Three flat copper leads, 14 x 3 mm, edge to edge in a row at a pitch of 26 mm, pass from a gearcase full of oil mist into a dry electronics chamber, and this part closes the wall round them. The opening is an oblong in a 5 mm wall, 18.1 mm wide at the oil side and 18.5 at the dry side, with end centres 62 mm apart; the part goes in from the dry side, over the leads' tips. The leads carry up to 400 V and get hot, and one is needed in each of 300,000 units a year.

One piece of FKM rubber seals all three leads and the wall, and withstands hot oil. Its body is an oblong plug, 5 mm long, that tapers from 20.6 to 20 mm wide. That is about 1 mm larger all round than the opening, so it holds itself by its squeeze. The taper follows the opening's and helps it in.

A lip 2 mm thick and 24 mm wide stops it on the dry side of the wall. Without it, the plug could be pushed through into the gearcase.

The three slots are 12.6 x 2.4 mm, so the rubber is stretched by 0.3 mm on each face of a lead and 0.7 on each edge. Lip and body together grip the lead over 7 mm. The seal is compression moulded, parted at the top of its lip, and the slots go straight through so that plain cores can form them.

The part in CadQuery (millimetres):

```python
"""Lead seal."""

import math
import cadquery as cq

FLOOR_T = 5

PHASE_PITCH = 26
BAR_T = 3
PHASES = (-PHASE_PITCH, 0, PHASE_PITCH)
BUS_W = 14

# drafted plug, 0.3 wider all round at the top
plug = (
    cq.Workplane("XY", origin=(0, 0, -FLOOR_T))
    .slot2D(62 + 2 * 10, 2 * 10, 90)
    .extrude(FLOOR_T, taper=-math.degrees(math.atan2(0.3, FLOOR_T)))
)

flange = cq.Workplane("XY").slot2D(62 + 2 * 12, 2 * 12, 90).extrude(2)

bars = (
    cq.Workplane("XY")
    .pushPoints([(0, y) for y in PHASES])
    .box(BAR_T - 0.6, BUS_W - 1.4, 20)
)

seal = plug.union(flange).cut(bars)

result = seal
```
